This half of a toy robot's left shin, on the side of the other leg, is joined to its outer half on an upright fore-and-aft plane; the datum is the ankle axis on that plane. The foot's tower stands up inside the shin, 26.5 mm deep on this side, rocks ±12° on a 4 mm steel pin that ends 32.5 mm from the plane, and is followed by an 11 mm rod about 29 mm behind. From above comes the knee's tongue, its flat side 23 mm from the plane, with 9 mm holes 47 mm up, at 4 mm behind and 13 mm ahead, and that joint must be rigid against 6.4 N m sideways; the pin brings up to 98 N, the robot's middle is 51 mm away, and 50,000 shins are made a year.

A shin that closes round tower, rod and knee has to be a pair of shells; this one is moulded in ABS with 1.8 mm walls.

The pin's end sits in a blind boss that starts 27 mm from the split, just clear of the tower, and holds it over 5.5 mm: 98 N / (4 × 5.5 mm) = 4.5 MPa. The closed boss also keeps the pin from working out. Two upright ribs, 4 mm either side of the axis, stiffen the side wall there.

At the knee, crossed ribs round the two upper screws stand 0.04 mm proud of the tongue's flat, and the screw joints are left 0.3 mm open, so tightening pulls the ribs onto the tongue and takes up the play. The screw columns reach 11 and 12 mm past the split, which keeps the other half's bosses short. Heads face inward, between the legs.

The model, in build123d:

```python
"""Left shin inner. X runs forward, Y up the leg, and Z from the split toward the other leg.
The origin is on the hip's axis, 122 mm above the ankle's, which lies at (0, -122)."""

import math
from bisect import bisect
from collections import namedtuple
from functools import cache
from itertools import accumulate
from build123d import *

WALL = 1.8
DRAFT, PIN_DRAFT, COLUMN_DRAFT, SKIN_DRAFT = 1, 0.6, 0.8, 1.5
FIT, PLAY = 0.1, 0.3  # a side for locating, and between moving faces
SPIGOT = 1
SEAT = 2.8
BOSS_WALL = 1.2
RIB = 1.2
CORNER, ROOT = WALL / 2, 0.5  # inside radii between walls, and at the roots of ribs
WINDOW_DRAFT = 3  # on the edges of a window in the rim, where steel shuts on steel
NIP, DRAW = 0.04, 0.3  # a clamping rib's bite, and the gap left at its screw's boss so that the screw pulls on the rib
Screw = namedtuple("Screw", "d head height well boss pilot clear")
LARGE = Screw(2.6, 4.9, 2.16, 5.4, 5.4, 2.0, 2.8)  # pan-head tapping screws
LEG = 122
PIVOT_D = 4
KNEE = [(-45.5, -62.5, 2), (-15, -62.5, 2), (-13, -83, 4), (19.5, -83, 4), (25.5, -50, 30), (27, -17, 8), (-4, -13, 20), (-35, -28, 2)]
KNEE_NARROW = {"inner": 23, "outer": 18.5}
CLAMP_REACH = 6
CALF = [(-56, -80, 4), (32, -80, 4), (32, -65, 10), (-52, -60, 4)]
CALF_ROWS = {"inner": [(0, 0, 0, 0, 0), (15, 0.8, 0.5, 0, 0.3), (24, 2, 3, 0.1, 1.5), (28, 3, 18, 0.2, 3.5), (32, 5, 42, 0.6, 7), (34.4, 9, 56, 2.5, 11), (35, 13, 61, 5, 14)],
             "outer": [(0, 0, 0, 0, 0), (15, 0.8, 0.5, 0, 0), (24, 2, 3, 0.1, 0.2), (28, 3, 18, 0.2, 1), (32, 5, 42, 0.6, 4), (34.4, 9, 56, 2.5, 10), (35, 13, 61, 5, 14)]}
SHIN, SHIN_DEPTH = [(-53, -113, 7), (-15, -116, 20), (30, -115, 7), (26, -72, 7), (-50, -69, 7)], 32
KNEE_CAP, ANKLE_CAP = ((4, -64.5), 24, 30.5), ((0, -LEG), 28, 35.5)  # centre, diameter and height
SHIN_SCREWS = [(-4, -75, 11), (13, -75, 11), (-43.8, -94, 12), (20.2, -104, 12)]
ANKLE_RIB_X = 4
ANKLE_PIN = 65
TOWER_DEPTH = 26.5


def corners(outline):
    """Each corner's point, radius, and the directions that enter and leave it; and the sense in which the outline runs."""
    points = [Vector(*c[:2]) for c in outline]
    ways = [(b - a).normalized() for a, b in zip(points, points[1:] + points[:1])]
    sense = math.copysign(1, sum(a.cross(b).Z for a, b in zip(points, points[1:] + points[:1])))
    return [(p, c[2] if len(c) > 2 else 0, ways[k - 1], ways[k]) for k, (p, c) in enumerate(zip(points, outline))], sense


def grown(outline, by):
    """The outline moved outward."""
    found, sense = corners(outline)
    out = []
    for point, radius, a, b in found:
        point += Vector(a.Y + b.Y, -a.X - b.X) * (sense * by / (1 + a.dot(b)))
        out.append((point.X, point.Y, radius and max(radius + by * sense * math.copysign(1, a.cross(b).Z), 0.7)))
    return out


def wire(outline):
    edges, runs = [], []
    for point, radius, a, b in corners(outline)[0]:
        lead = radius * math.tan(math.acos(a.dot(b)) / 2)
        runs.append((point - a * lead, point + b * lead, a))
    for (start, end, way), (after, _, _) in zip(runs, runs[1:] + runs[:1]):
        if (end - start).length > 1e-6:
            edges.append(Edge.make_tangent_arc(start, way, end))
        if (after - end).length > 1e-6:
            edges.append(Edge.make_line(end, after))
    return Wire(edges)


def rect(x0, x1, y0, y1, radius=0):
    return [(x0, y0, radius), (x1, y0, radius), (x1, y1, radius), (x0, y1, radius)]


def polar(radius, angle, about=(0, 0)):
    return about[0] + radius * math.cos(math.radians(angle)), about[1] + radius * math.sin(math.radians(angle))


def block(outline, z0, z1, draft=DRAFT, edge=0):
    """The outline at z0, extruded to z1. It narrows by the draft (a negative one widens it); edge rounds the far end."""
    if draft < 0:
        return block(grown(outline, abs(z1 - z0) * math.tan(math.radians(-draft))), z1, z0, -draft)
    face = Face(wire(outline[::int(corners(outline)[1])]))
    way = (0, 0, abs(z1 - z0))
    solid = Solid.extrude_taper(face, way, draft) if draft else Solid.extrude(face, way)
    if edge:
        solid = solid.fillet(edge, solid.faces().sort_by(Axis.Z)[-1].edges())
    return Pos(0, 0, z0) * (solid if z1 > z0 else solid.mirror(Plane.XY))


def turned(profile, axis=Axis.Z, arc=360):
    """A profile of (radius, height) revolved about the axis."""
    return Plane(axis.position, z_dir=axis.direction).location * Solid.revolve(Plane.XZ * Face(wire(profile)), arc, Axis.Z)


def post(at, d, z0, z1, draft=PIN_DRAFT, edge=0):
    """A round block, d across at z0."""
    far = d / 2 - abs(z1 - z0) * math.tan(math.radians(draft))
    return Pos(*at) * turned([(0, z0), (d / 2, z0), (far, z1, edge), (0, z1)])


def evenly(rows, count):
    """Rows at even steps, on curves that pass through the given ones and never overshoot them."""
    steps = [math.hypot(b[0] - a[0], math.dist(a[1:], b[1:]) / 2) for a, b in zip(rows, rows[1:])]
    rates = [[(v - u) / h for u, v in zip(a, b)] for a, b, h in zip(rows, rows[1:], steps)]
    slopes = [rates[0], *([2 * p * q / (p + q) if p * q > 0 else 0 for p, q in zip(a, b)] for a, b in zip(rates, rates[1:])), [0, *rates[-1][1:]]]
    out = []
    for i in range(count):
        s, k = i * sum(steps) / (count - 1), 0
        while k < len(steps) - 1 and s > steps[k]:
            s, k = s - steps[k], k + 1
        t, h = s / steps[k], steps[k]
        out.append([(1 + 2 * t) * (1 - t) ** 2 * a + t * (1 - t) ** 2 * h * p + t * t * (3 - 2 * t) * b + t * t * (t - 1) * h * q
                    for a, b, p, q in zip(rows[k], rows[k + 1], slopes[k], slopes[k + 1])])
    return out


def faired(rows, count, degree=70):
    """Rows on one smooth curve that follows the given ones, closer together at its ends."""
    poles = evenly(rows, degree + 1)
    spots = [(1 - math.cos(math.pi * k / (count - 1)) + k / (count - 1)) / 3 for k in range(count)]
    return [[sum(math.comb(degree, i) * t ** i * (1 - t) ** (degree - i) * v for i, v in enumerate(column)) for column in zip(*poles)] for t in spots]


def pillow(outline, rows, wall=0, spots=44, levels=13):
    """A sculpted half, lofted from its outline in the parting through rows (height, insets left, right, bottom, top), with draft added.
    With a wall: the room inside it."""
    size, height = wire(outline).bounding_box(), rows[-1][0]
    table = [(z, *(i + z * math.tan(math.radians(SKIN_DRAFT)) for i in insets)) for z, *insets in evenly(rows, 200)]
    if wall:
        inner = lambda z, k: max(row[k] + math.sqrt(max(wall ** 2 - (row[0] - z) ** 2, 0)) for row in table if abs(row[0] - z) <= wall + 1e-6)
        heights = [row[0] * (height - wall + 0.5) / height - 0.5 for row in (*table[:190:10], table[-1])]
        table = [(z, *(inner(z, k) for k in range(1, 5))) for z in heights]
    rim = wire(grown(outline[::int(corners(outline)[1])], -wall))
    fine, own = rim.positions([k / 360 for k in range(360)]), rim.bounding_box()
    ways = [b - a for a, b in zip(fine, fine[1:] + fine[:1])]
    run = [0, *accumulate(1 + 0.7 * ways[k - 1].get_angle(ways[k]) for k in range(360))]
    picks = sorted({bisect(run, run[-1] * k / spots) - 1 for k in range(spots)})
    shares = [((fine[k].X - own.min.X) / own.size.X, (fine[k].Y - own.min.Y) / own.size.Y) for k in picks]
    sections = [[(size.min.X + left + a * (size.size.X - left - right), size.min.Y + low + b * (size.size.Y - low - high), z) for a, b in shares]
                for z, left, right, low, high in faired(table, levels)]
    marks, wires = [*picks, 360], []
    cuts = [len(picks) * k // 4 for k in range(5)]
    for points in sections:
        whole = Edge.make_spline(points, periodic=True, parameters=marks).geom_adaptor()
        wires.append(Wire([Edge.make_spline([*points, points[0]][a:b + 1], [Vector(whole.DN(marks[k], 1)) for k in (a, b)], parameters=marks[a:b + 1], scale=False)
                           for a, b in zip(cuts, cuts[1:])]))
    return Solid.make_loft(wires)


def room(outline, height, edge=0, wall=WALL, draft=DRAFT):
    """The room inside block(outline, 0, height); none of its corners is sharp."""
    least = CORNER + PLAY + widening(height, draft) / 2
    return block([(x, y, max(r, least)) for x, y, r in grown(outline, 0.02 - wall)], -1, height - wall, draft, max(edge - wall, CORNER))


def rib(x0, x1, y0, y1, start=0, end=60):
    """A rib whose free edge lies at start; it thickens toward the wall."""
    return block(rect(x0, x1, y0, y1), start - 2 * (start == 0), end, -PIN_DRAFT)


def rim_window(outline, depth, edge=0):
    """A notch with leaning edges; it has that outline at its far end."""
    return block(grown(outline, widening(depth + 1, WINDOW_DRAFT) / 2), -1, depth, WINDOW_DRAFT, edge)


def over_parting(edges):
    return [edge for edge in edges if edge.bounding_box().max.Z > 0.1]


def eased(hollow, cuts, radius=ROOT):
    """The hollow less the cuts, with a fillet where it meets them."""
    left = Part(Compound((hollow - cuts).solids()).wrapped)
    return left.fillet(radius, over_parting(new_edges(hollow, *cuts, combined=left)))


def tube(at, outer, inner, start, end=60, deep=60):
    """A cored boss whose free end lies at start."""
    return post(at, outer, start, end, -DRAFT) - post(at, inner, start - 1, min(start + deep, end + 1), DRAFT)


def reaches(places):
    return [(place[:2], place[2] if len(place) > 2 else 0) for place in places]


def widening(length, draft=PIN_DRAFT):
    """What a draughted pin or hole gains in diameter."""
    return 2 * length * math.tan(math.radians(draft))


def wells(places, screw):
    """Cuts into the outside of the half that takes the screw heads."""
    return [post(at, screw.well, SEAT - reach, 70, -PIN_DRAFT) for at, reach in reaches(places)]


def columns(places, screw):
    """The walls round those wells."""
    return [post(at, screw.well + 2 * BOSS_WALL, -1 - reach, 70, -COLUMN_DRAFT) for at, reach in reaches(places)]


def column_ends(places, screw):
    """What of them stands over the parting."""
    return [post(at, screw.well + 2 * BOSS_WALL, -reach, 0.5, -COLUMN_DRAFT) for at, reach in reaches(places) if reach]


def sockets(places, screw, gap=0):
    """In each column's end a recess with a lead-in for the other half's spigot, and the clearance hole."""
    r = screw.boss / 2 + FIT
    profile = [(0, -0.4), (r + 0.4, -0.4), (r, 0.4), (r, SPIGOT + gap), (screw.clear / 2, SPIGOT + gap), (screw.clear / 2, SEAT + 0.5), (0, SEAT + 0.5)]
    return [Pos(*at, -reach) * turned(profile) for at, reach in reaches(places)]


def bosses(places, screw, start=-2):
    return [post(at, screw.boss + 0.1 * (not reach), reach - SPIGOT if reach else start, 70, -PIN_DRAFT) for at, reach in reaches(places)]


def cored_pilots(places, screw, hollow, start=-SPIGOT):
    """Pilots that core their bosses right down to the wall round that hollow."""
    ceiling = lambda at: max(point.Z for point, _ in hollow.find_intersection_points(Axis((*at, 0), (0, 0, 1))))
    return [post(at, screw.pilot + 0.08, start + reach - 0.5, min(ceiling(polar(screw.pilot / 2, turn, at)) for turn in range(0, 360, 90)))
            for at, reach in reaches(places)]


def clamps(places, depth):
    """Crossed ribs round each screw, which it draws onto the flat side of a tongue at that depth."""
    return [rib(x - a, x + a, y - b, y + b, depth - NIP) for x, y, *_ in places for a, b in ((CLAMP_REACH, RIB / 2), (RIB / 2, CLAMP_REACH - 1))]


def moulding(outside, inside, *side_cores):
    """The piece: what its cavity leaves, less what its core and side cores take."""
    with BuildPart() as piece:
        add(outside)
        for hollow in (inside, *side_cores):
            if hollow:
                add(hollow, mode=Mode.SUBTRACT)
    return piece.part


def shin_skin(half, wall=0):
    """A box under a flared cuff, with round caps at knee and ankle."""
    caps = [post(at, d - 2 * wall, -bool(wall), height - wall, DRAFT, 5.5 - wall) for at, d, height in (KNEE_CAP, ANKLE_CAP)]
    with BuildPart() as skin:
        add(pillow(CALF, CALF_ROWS[half], wall, 36))
        add(room(SHIN, SHIN_DEPTH, 5) if wall else block(SHIN, 0, SHIN_DEPTH, edge=5))
        add(caps)
    return skin.part


def shin_windows(half):
    """For the knee's tongue and the foot's tower."""
    return [rim_window(rect(KNEE[0][0] + 0.2, KNEE[4][0] - 1.4, -69.3, -48), KNEE_NARROW[half] + 0.2), rim_window(rect(-46.5, 17, -140, -110), TOWER_DEPTH + 0.5, 2)]


@cache
def shin_forms(half):
    inner = half == "inner"
    with BuildPart() as outside:
        add(shin_skin(half))
        if inner:
            add(column_ends(SHIN_SCREWS, LARGE))
            add(wells(SHIN_SCREWS, LARGE), mode=Mode.SUBTRACT)
    # ribs stiffen the side wall round the ankle's boss, and webs tie the front screw's column or boss to the walls
    (x, y, reach), t, clear = SHIN_SCREWS[-1], RIB / 2, TOWER_DEPTH + 2 * PLAY
    start = 0 if inner else reach + 1
    ankle_ribs = [rib(k * ANKLE_RIB_X - t, k * ANKLE_RIB_X + t, -140, SHIN_SCREWS[0][1], clear) for k in (-1, 1)]
    ribs = [rib(-60, x, y - t, y + t, clear), rib(x, 40, y - t, y + t, start), rib(x - t, x + t, -120, y, start)]
    with BuildPart() as inside:
        hollow = shin_skin(half, WALL)
        holes = [*sockets(SHIN_SCREWS[:2], LARGE, DRAW), *sockets(SHIN_SCREWS[2:], LARGE)] if inner else cored_pilots(SHIN_SCREWS, LARGE, hollow)
        posts = (columns if inner else bosses)(SHIN_SCREWS, LARGE)
        add(eased(hollow, [*ankle_ribs, *posts[2:]]))
        add([*posts[:2], *clamps(SHIN_SCREWS[:2], KNEE_NARROW[half]), *ribs,
             tube(ANKLE_CAP[0], PIVOT_D + 3.8, PIVOT_D + 0.44, TOWER_DEPTH + PLAY, deep=ANKLE_PIN / 2 - TOWER_DEPTH)], mode=Mode.SUBTRACT)
        add([*holes, *shin_windows(half)])
    return outside.part, inside.part


@cache
def make_left_shin_inner():
    return moulding(*shin_forms("inner"))


result = make_left_shin_inner()
```
